Please design the part that holds a drone's rotor shaft down in its lower bearing. The rotor pulls the shaft upward with up to 870 N. An M8 cap screw, head 13 mm across and 8 mm high, goes up into the shaft's lower end. Your part passes the pull from that head to the bearing's inner ring.

Take the ring's lower face as datum. The ring is 25 mm inside and 32 mm outside, and the shaft's end stops 0.3 mm above the datum. The seal and outer ring stand still and must not be touched. Below the bearing is a well 38 mm across and 15 mm deep, for your part and the screw head together. Your part turns with the shaft in damp air down to −20 °C. We need 72 a year.

This is a thick washer, turned and parted from stainless 303 bar so that it needs no coating in the wet.

The outside is 31 mm, which covers almost all of the inner ring yet stays inside its 32 mm edge, clear of the seal. The 9 mm hole clears the M8 screw. At 4 mm thick, cap and head take 12 of the well's 15 mm.

The cap bridges from the head, at about 5.5 mm radius, to the ring's inner edge at about 13 mm. Treated as a ring being turned inside out, 870 N gives roughly 70 MPa at the hole's edge. The screw could do far more harm: about 3 kN of tension brings that edge near its yield, and more dishes the cap toward the shaft end. It should be tightened lightly, to 3 N·m, and secured with thread locker. At a torque factor of 0.2 that is about 1.9 kN, which is more than the rotor's pull and puts about 150 MPa on the edge. Both rims have a 0.3 mm lead-in.

CAD program (CadQuery, mm):

```python
"""Shaft cap. Its upper face, z = 4, bears on the ring's lower face, the brief's datum; the screw's head bears on z = 0."""

import cadquery as cq

CLEAR = {3: 3.4, 4: 4.5, 5: 5.5, 6: 6.6, 8: 9, 10: 11}  # ISO 273, medium
CAP_D = 31
CAP_T = 4


def sleeve(outside, inside, length):
    return (
        cq.Workplane("XY")
        .circle(outside / 2)
        .circle(inside / 2)
        .extrude(length)
        .faces("|Z")
        .edges()
        .chamfer(0.3)
    )


result = sleeve(CAP_D, CLEAR[8], CAP_T)
```
